This shell holds the back of the thigh in a powered leg brace and ties the two uprights together. We make ten a year, for indoor use.

Heights are above the knee axis. The uprights' faces are 164 apart. The outer one, 30 wide, has M4 screws 8 either side of its centreline at 189 and 212. The inner one, 16 wide, has M3 screws on its centreline at 118 and 140. A hanging strap, 38 wide and 1.5 thick, is squeezed under the outer upright round its upper screws, leaning 17 degrees from the upright.

Inside a 4 mm pad the thigh needs 140 across. A 38 mm strap closes the front. Behind, nothing may stand more than 83 from the uprights' centreline, because the calf's cuff rises there when the knee bends.

The thigh pushes with up to 122 N fore and aft. The knee's drive turns only the outer upright; the inner one swings freely on a hinge at the knee.

The push has to cross 164 mm between the uprights with only 9 mm of room behind a 148 mm hollow. A thin shell would bow, so this is a closed box 40 mm high and 8 to 14 mm deep, with 1.5 mm walls and a web between two cells. As a beam held firmly by both uprights it sees 122 × 164 / 4 = 5 Nm, about 15 MPa at its shallow middle. But the inner upright swings freely at the knee and can give way. At worst the outer one holds the band alone: 122 × 82 = 10 Nm. Its solid end is 40 high and 8 deep, but at the rear pair of screws the insert holes leave 30 of the height, and the hanging strap's recess leaves 6.5 of the depth over most of that: about 47 MPa. Sintered nylon breaks at about 45 MPa, so as drawn this end can crack, and the cuff must not be worn under power. The solid end must grow downward to 70 high and taper back to 40 over the 25 mm behind the upright, with the pad cut to match. That leaves 60 beside the holes, and about 24 MPa.

Closed cells suit sintered nylon powder, which also needs no mould for ten a year. Four 5 mm holes in the underside, carried through the web, let the loose powder out.

The band slopes down toward the inner side to meet both sets of screws. It turns solid near the uprights, where the threaded inserts sit. A recess 1.5 mm deep takes the hanging strap, so the outer upright still lies flat.

The front tips are 6 mm thick and 54 high, with a 4 mm slot and a 10 mm bar for the strap.

The model, in CadQuery:

```python
"""Thigh cuff. x forward, y toward the inner upright, z up; the origin lies midway between the uprights, on their centreline, 164 above the knee axis."""

import math
import cadquery as cq

HIP_POSE = 17
NECK_W = 30
THIGH_SCREW_X = 8
THIGH_SCREW_LEVELS = (212, 189)
BAR_T = 3
BAR_GAP = 136
CRANK = 24
BUSH_WALL = 1
HALF, REAR, LEVEL, DROP = 74, 74, 164, 70  # for a thigh of 440 to 500 round
CUFF_T = 3
CUFF_TIP = 30
CUFF_BAR = 10
TIP_FROM, TIP_T, TIP_H = 11, 6, 54  # the tips round the strap's slots: where they start, their thickness and their height
BAND_H, BAND_WALL, BAND_REAR, BAND_CELLS = 40, 1.5, 8, 2  # the thigh cuff is a hollow band; this deep behind the thigh, it clears the calf cuff at full flexion
CELL_ENDS = (-22, -8)  # where it turns solid, at the outer and the inner upright
POWDER_HOLE, POWDER_R, POWDER_ANGLES = 5, 80, (125, 160, 200, 235)  # in its underside
INNER_SCREW_Y = 11
WEB_T, WEB_W, SLOT_W = 1.5, 38, 4


def polar(r, angle):
    return r * math.cos(math.radians(angle)), r * math.sin(math.radians(angle))


def both(x, y=0):
    return [(x, y), (-x, y)]


THIGH_CUFF_SCREWS = [p for y in THIGH_SCREW_LEVELS for p in both(THIGH_SCREW_X, y)]
INNER_THIGH_SCREWS = [(0, LEVEL - DROP / 2 + side * INNER_SCREW_Y) for side in (-1, 1)]
THIGH_SPAN = BAR_GAP + BAR_T + BUSH_WALL + CRANK
SLANT = -DROP / (2 * HALF + CUFF_T)


def slab(width, z=0):
    """The room between the two edges of a strip that climbs by its slant along y."""
    corners = [(y, SLANT * y + side * width / 2) for y, side in ((-200, -1), (200, -1), (200, 1), (-200, 1))]
    return cq.Workplane("YZ", origin=(-200, 0, z)).polyline(corners).close().extrude(400)


def strap_tip(side):
    """One end of a shell, with a slot for the strap."""
    middle = (TIP_FROM + CUFF_TIP) / 2
    slot = (
        cq.Workplane()
        .box(SLOT_W, TIP_T, WEB_W + 2 + TIP_T * abs(SLANT))
        .edges("|Y")
        .fillet(1)
        .translate((CUFF_TIP - CUFF_BAR - SLOT_W / 2 - middle, 0, 0))
    )
    return (
        cq.Workplane()
        .box(CUFF_TIP - TIP_FROM, TIP_T, TIP_H)
        .edges("|Y")
        .fillet(3)
        .cut(slot)
        .translate((middle, side * (HALF + CUFF_T / 2), -side * DROP / 2))
    )


def thigh_band(inset, ends):
    """The thigh cuff from above, so far inside its faces: round toward the thigh, and flat where it lies on the uprights."""
    rear, hollow = REAR + BAND_REAR - inset, HALF + inset
    height = 2 * (BAND_H + DROP)
    thigh = (
        cq.Workplane(origin=(0, 0, -height / 2))
        .moveTo(2 * rear, hollow)
        .lineTo(0, hollow)
        .threePointArc((-hollow, 0), (0, -hollow))
        .lineTo(2 * rear, -hollow)
        .close()
        .extrude(height)
    )
    band = (
        cq.Workplane()
        .box(2 * rear, THIGH_SPAN - 2 * inset, height)
        .edges("|Z")
        .fillet(rear - NECK_W / 2)
        .cut(thigh)
    )
    for end, side in zip(ends, (-1, 1)):
        front = cq.Workplane().box(2 * rear, THIGH_SPAN, height, centered=(False, True, True))
        band = band.cut(front.translate((end, side * THIGH_SPAN / 2, 0)))
    return band


def make_thigh_cuff():
    cell = (BAND_H - BAND_WALL) / BAND_CELLS
    levels = [cell * (k - (BAND_CELLS - 1) / 2) for k in range(BAND_CELLS)]
    band = thigh_band(0, (NECK_W / 2, NECK_W / 2)).intersect(slab(BAND_H))
    for z in levels:
        band = band.cut(thigh_band(BAND_WALL, CELL_ENDS).intersect(slab(cell - BAND_WALL, z)))
    for x, y in (polar(POWDER_R, angle) for angle in POWDER_ANGLES):
        band = band.cut(cq.Workplane(origin=(x, y, levels[-1] + SLANT * y)).circle(POWDER_HOLE / 2).extrude(-BAND_H))
    for side in (-1, 1):
        band = band.union(strap_tip(side))

    # the hanging strap's end lies here
    x, z = polar(WEB_W, 90 - HIP_POSE)
    band = band.cut(
        cq.Workplane("XZ", origin=(0, -THIGH_SPAN / 2, 0))
        .center(x, THIGH_SCREW_LEVELS[0] - LEVEL + z)
        .slot2D(2 * WEB_W + WEB_W + 1, WEB_W + 1, 90 - HIP_POSE)
        .extrude(-WEB_T)
    )
    for side, screws, d in ((-1, THIGH_CUFF_SCREWS, 4), (1, INNER_THIGH_SCREWS, 3)):
        band = band.cut(
            cq.Workplane("XZ", origin=(0, side * THIGH_SPAN / 2, 0))
            .pushPoints([(x, y - LEVEL) for x, y in screws])
            .circle((d + 1) / 2)
            .extrude(side * THIGH_SPAN / 2)
        )
    return band


result = make_thigh_cuff()
```
